We need a gas connection for a powder-coating reactor. It takes a standard 1/4 inch face seal nut with a metal gasket: thread 9/16-18, 19 mm across flats, 22 mm over the corners, reaching 12 mm back from the seal bead. The gas passage is 4.6 mm.

Two connections sit in the front face of a 316L valve block, in sockets 10.1 mm across and 2 mm deep. Two more go through 10.1 mm holes in the 2 mm wall of a 316L plenum. A guard's outer face lies 8.5 mm in front of the block's face. Its 20 mm hole is slipped over the finished connection, and the nut and both spanners must work in front of it.

Inside are argon, nitrogen, oxygen or metal-organic vapour at up to 80 °C, from 1 mbar absolute to 0.5 bar gauge. Four per reactor, 80 a year.

The joint to block and plenum must be gas-tight for good, so the gland is 316L like them and is TIG welded in. It is turned from 16 mm hexagon bar, which brings the spanner flats with it.

The guard decides the length. The hexagon measures 18.5 mm over its corners and passes the 20 mm hole; the 22 mm nut would not. A 10 mm stub, 22 mm long, sinks 2 mm into the socket and puts the hexagon 20 mm in front of the block, so 11.5 mm in front of the guard. A second spanner there keeps the nut's torque off the weld.

At the other end a rounded bead, 7.85 mm in mean diameter, stands 0.4 mm proud and presses into the gasket. The hexagon starts 15.7 mm behind the bead's crest, which leaves 3.7 mm to the tightened nut. The 4.6 mm bore runs straight through.

The model, in FreeCAD:

```python
"""Inlet gland. Face seal 1/4 male on a weld stub; the bead's crest is z = 0."""

import FreeCAD as App
import Part
from FreeCAD import Vector
import math

EDGE = 1
RELIEF = 2.5
SEAL_THREAD = 14.29
SEAL_BORE, SEAL_BEAD, SEAL_PROUD = 4.6, 7.85, 0.4
SEAL_NOSE_D, SEAL_NOSE, SEAL_TO_HEX = 12.2, 4.8, 15.7
INLET_D, INLET_STUB = 10, 22
INLET_AF, INLET_HEX = 16, 7


def half_section(*points):
    """A face through (radius, height) points, to be revolved about z."""
    corners = [Vector(r, 0, z) for r, z in points]
    return Part.Face(Part.makePolygon(corners + corners[:1]))


def hexagon(af, z, height):
    """A spanner hexagon with its corners turned off at 30 degrees; one corner points to +x."""
    r, land = af / math.sqrt(3) + 0.1, af / 2 - 0.3
    drop = (r - land) * math.tan(math.radians(30))
    corner = af / math.sqrt(3)
    corners = [Vector(corner * math.cos(math.radians(a)), corner * math.sin(math.radians(a)), z)
               for a in range(0, 360, 60)]
    prism = Part.Face(Part.makePolygon(corners + corners[:1])).extrude(Vector(0, 0, height))
    turned = half_section((0, z), (land, z), (r, z + drop), (r, z + height - drop), (land, z + height),
                          (0, z + height)).revolve(Vector(0, 0, 0), Vector(0, 0, 1), 360)
    return prism.common(turned)


bead, nose, thread = SEAL_BEAD / 2, SEAL_NOSE_D / 2, SEAL_THREAD / 2
length = SEAL_TO_HEX + INLET_HEX + INLET_STUB

gland = half_section((0, SEAL_PROUD), (nose, SEAL_PROUD), (nose, SEAL_NOSE), (thread, SEAL_NOSE + EDGE),
                     (thread, SEAL_TO_HEX - RELIEF), (nose, SEAL_TO_HEX - RELIEF), (nose, SEAL_TO_HEX),
                     (0, SEAL_TO_HEX)).revolve(Vector(0, 0, 0), Vector(0, 0, 1), 360)
gland = gland.fuse(Part.makeTorus(bead, 2 * SEAL_PROUD, Vector(0, 0, 2 * SEAL_PROUD)))
gland = gland.fuse(hexagon(INLET_AF, SEAL_TO_HEX, INLET_HEX))
gland = gland.fuse(Part.makeCylinder(INLET_D / 2, INLET_STUB, Vector(0, 0, SEAL_TO_HEX + INLET_HEX)))
gland = gland.cut(Part.makeCylinder(SEAL_BORE / 2, length + 2, Vector(0, 0, -1)))

result = gland.removeSplitter()
Part.show(result)
```
